- This is a column of the moving stage in a two-stage fork mast. It rolls inside a fixed column and guides the fork carriage on its other side.
- Heights from the chassis floor, stage down: the top plate it hangs from has its underside at 1,799 mm. Two roller stubs sit on its outer face at 69 and 449 mm, each located by a pilot 9.8 mm in diameter and 5 mm long.
- Carriage side: rollers 69.35 mm in diameter, with centres from 39 mm up to 1,656 mm. Measured from the carriage's side face they occupy 3 to 25 mm, and acetal side pads slide on a face at 26.8 mm. The column's outer face is at 39.5 mm.
- Loads: 10 kN from a carriage roller; 3.3 kN·m of fore-and-aft bending.
- Made for indoor trucks, 200 pieces a year.

The carriage needs two roller tracks and a sliding face, which a channel gives in one piece. I use S355 mast channel of 95.25 mm with 12.7 mm walls, sawn to 1,790 mm. The rollers have 0.5 mm of play in its 69.85 mm, and the foot hangs 9 mm above the floor.

Flanges 38.1 mm deep end 1.4 mm from the carriage, so the whole roller bears. With 10 kN acting 12.8 mm from the web and 45 mm of flange sharing it, the stress is 106 MPa. An 8 mm flange would see 267 MPa. Column bending adds 3.3 kN·m / 42,500 mm³ = 78 MPa.

The side pads pass both stub heights, so the pilots may not break through. They are drilled 6 mm deep from the back, which leaves 3.7 mm of web under the drill's point. They lie on the middle of the section, where bending stress is least.

The model, in OpenSCAD:

```openscad
/*
Inner upright. The holes that locate the stubs are blind, so that the carriage's pads run on an unbroken web.

The solid's foot is at z = 0, 9.3 mm above the chassis floor. INNER_Z, INNER_TOP and MAST_ROLLERS are heights above the ground, which lies 90.7 mm below the chassis floor.
*/

$fn = 96;

CHANNEL_WALL = 12.7;
INNER_DEPTH = 95.25;
INNER_FLANGE = 38.1;
INNER_Z = 100;
INNER_TOP = 1890;
MAST_ROLLERS = [160, 540];
STUB_PILOT = 10;
STUB_PILOT_L = 5;
eps = 0.01;

// A drilled hole that runs down from z = 0, and ends in the drill's point.
module blind(d, depth) {
    rotate_extrude()
        polygon([[0, 1], [d / 2, 1], [d / 2, -depth], [0, -depth - 0.3 * d]]);
}

// A channel's section: its back on the x axis, open toward +y.
module channel(depth, flange) {
    difference() {
        translate([-depth / 2, 0])
            square([depth, flange]);
        translate([CHANNEL_WALL - depth / 2, CHANNEL_WALL])
            square([depth - 2 * CHANNEL_WALL, flange - CHANNEL_WALL + eps]);
    }
}

difference() {
    linear_extrude(height = INNER_TOP - INNER_Z)
        channel(INNER_DEPTH, INNER_FLANGE);
    for (z = MAST_ROLLERS)
        translate([0, 0, z - INNER_Z])
            rotate([90, 0, 0])
                blind(STUB_PILOT, STUB_PILOT_L + 1);
}
```
